Each end of the vehicle's deck needs a removable lid over the axle bay. Technicians open it on site with hand tools and sometimes kneel on it, so reckon with 1 kN in the middle.

Datum is the vehicle's centre, x lengthways. The opening runs from the next lid's edge at x = 272.75 to the end shell at x = 700, and between the side skins at y = ±445. The surrounding surface is 4 mm above the frame, and the lid must lie flush with it. Under it are two lengthways beams, 80 mm wide at y = ±300, with 4 mm walls that can be tapped; cross plates at x = 328 to 338 and 685 to 695; and side rails from y = ±430 outward. It is used indoors, in the dry. Sixty a year.

Flush over a frame 4 mm lower means a plain 4 mm plate. I make it of S235, laser cut and powder-coated, 426.5 × 889 mm, which leaves a gap of 0.5 mm or less to each neighbour. The corners have a 2 mm radius.

The largest unsupported field lies between beams and cross plates, 520 × 347 mm. With 1 kN in its middle, a 4 mm steel plate resting on four edges sinks about 1.5 mm, so it needs no ribs.

Four M4 countersunk screws hold it, at x = 400 and 580 and y = ±275. All four fall on the beams, whose 4 mm walls take the threads, and no head stands above the deck. The plate rests on the frame, so the screws only keep it in place.

With its four screw holes alone, the lid couldn't be lifted out by hand: it weighs 12 kg, lies flush, and its gaps of 0.5 mm or less let no finger in. So it has two tapped M6 holes, at x = 490 and y = ±300. Long M6 screws turned into them bear on the beams, push the lid up and then serve as handles.

The model, in FreeCAD:

```python
"""End lid."""

import FreeCAD as App
import Part
from FreeCAD import Vector

SINK = {4: (9, 4.8), 5: (11.2, 5.8)}  # head and hole for ISO 10642
SEAM = 700  # the end shells part from the side skins here
SKIN_T = 4
SKIN_FLANGE_Y = 445
LID_SEAM = 273
LID_GAP = 0.5
LID_SCREW_Y = 275
END_LID_SCREW_X = (400, 580)
LIFT_HOLE_D = 5  # core hole, tapped M6
LIFT_HOLES = [(490, -300), (490, 300)]  # over the beams, for screws that push the lid up


def pad(shape, z0, z1, at=(0, 0)):
    """A rounded rectangle (width, depth, corner radius), raised along z."""
    width, depth, radius = shape
    x, y = at
    box = Part.makeBox(width, depth, z1 - z0, Vector(x - width / 2, y - depth / 2, z0))
    corners = [e for e in box.Edges if abs(e.CenterOfMass.z - (z0 + z1) / 2) < 1e-6]
    return box.makeFillet(radius, corners)


def countersinks(d, depth, places, under=0):
    """under: how far the screw's head lies below the face."""
    head = SINK[d][0] / 2 + under
    tools = []
    for x, y in places:
        tools.append(Part.makeCylinder(SINK[d][1] / 2, depth, Vector(x, y, -depth)))
        tools.append(Part.makeCone(0, head, head, Vector(x, y, -head)))  # 90 degrees
    return tools


def make_end_lid():
    lid = pad(
        (SEAM - LID_SEAM - 2 * LID_GAP / 2, 2 * (SKIN_FLANGE_Y - LID_GAP), 2),
        -SKIN_T,
        0,
        ((SEAM + LID_SEAM) / 2, 0),
    )
    holes = countersinks(4, SKIN_T, [(x, s * LID_SCREW_Y) for x in END_LID_SCREW_X for s in (-1, 1)])
    for x, y in LIFT_HOLES:
        holes.append(Part.makeCylinder(LIFT_HOLE_D / 2, SKIN_T, Vector(x, y, -SKIN_T)))
    for hole in holes:
        lid = lid.cut(hole)
    return lid.removeSplitter()


result = make_end_lid()
Part.show(result)
```
